Air in a hand pipette is moved by a piston in a Ø10.2 bore, pushed down by a Ø3 rod (its end chamfered to Ø2.4 over 0.4 mm) that it only touches and lifted by a spring. Measured down from the rod's end at the 1000 µL setting, the bore runs from 24.4 to 49.1 mm and the spring (Ø11 inside, Ø12.5 outside) stands on a ledge at 23.3; the rod moves from 3.6 mm above this position to 15.5 mm below it, and a rubber lip seal, Ø5.3 inside, 4.5 mm long and Ø10.6 over the lip, must stay in the bore throughout. The spring pushes with up to 8.4 N, the seal drags with an estimated 0.6 N, a ring with a Ø10.8 opening 4.9 mm above the rod's end must catch the piston when the cylinder is taken off for steam at 121 °C, and 20,000 are needed a year.

The seal's place sets the length. Its centre lies 30.9 mm below the rod's end, so over the whole travel the seal covers 25.0 to 48.7 mm, inside the bore's 24.4 to 49.1.

The piston is injection moulded in PVDF, which stands the steam. The seal's groove, Ø5.8 × 4.5 mm, is moulded with stock and then turned, because a mould seam under the seal would be a leak path. The flange below the groove is only Ø7.4, so the seal can be stretched over it. Above the groove a Ø10 land guides the piston with 0.1 mm of play a side.

The Ø12.4 head takes the spring and overlaps the catching ring by 0.8 mm a side. Under it a Ø10.8 step centres the spring, and a tapered dish on top centres the rod. The spring acts on the head, so the Ø3.8 stem carries little more than the seal's drag: 0.6 N / 11.3 mm² = 0.05 MPa.

CAD program (OpenSCAD, mm):

```openscad
// Piston, finished. Origin at the middle of the seal's groove, z up; the rod's end is at z = 30.9.
// SEAL_Z, PISTON_HEAD_Z and ROD_Z are heights in the pipette, from the lower end of its filter.

$fn = 96;

BORE = 10.2;
SEAL_Z = 90.8;
PISTON_HEAD_Z = 121.7;
PISTON_HEAD_H = 1.1;
ROD_Z = 121.7;
LAND_D = BORE - 0.2;
SEAL_BORE = 5.8;
SEAL_H = 4.5;
ROD_D = 3;

stock = 0;

land = LAND_D / 2;
groove = SEAL_BORE / 2;
h = SEAL_H / 2;
head = PISTON_HEAD_Z - SEAL_Z;
rod = ROD_Z - SEAL_Z;

// Half section, as (radius, height) points.
nose = [
    [0, 1],
    [1.4, 1],
    [1.5, -h - 1],
    [groove + 0.3, -h - 1],
    [groove + 0.8, -h - 0.4]
];
seat = [
    [groove + 0.8, stock - h],
    [groove + stock, stock - h],
    [groove + stock, h - stock],
    [land - 0.2 - stock / 2, h - stock]
];
stem = [
    [land, h + 0.4],
    [land, h + 1.8],
    [1.9, h + 2.2],
    [1.9, head - 1.8],
    [5.3, head - 1.2],
    [5.4, head]
];
top = [
    [6.2, head],
    [6.2, head + PISTON_HEAD_H],
    [2.3, head + PISTON_HEAD_H],
    [ROD_D / 2 - 0.2, rod],
    [0, rod]
];

module piston() {
    rotate_extrude()
        polygon(concat(nose, seat, stem, top));
}

piston();
```
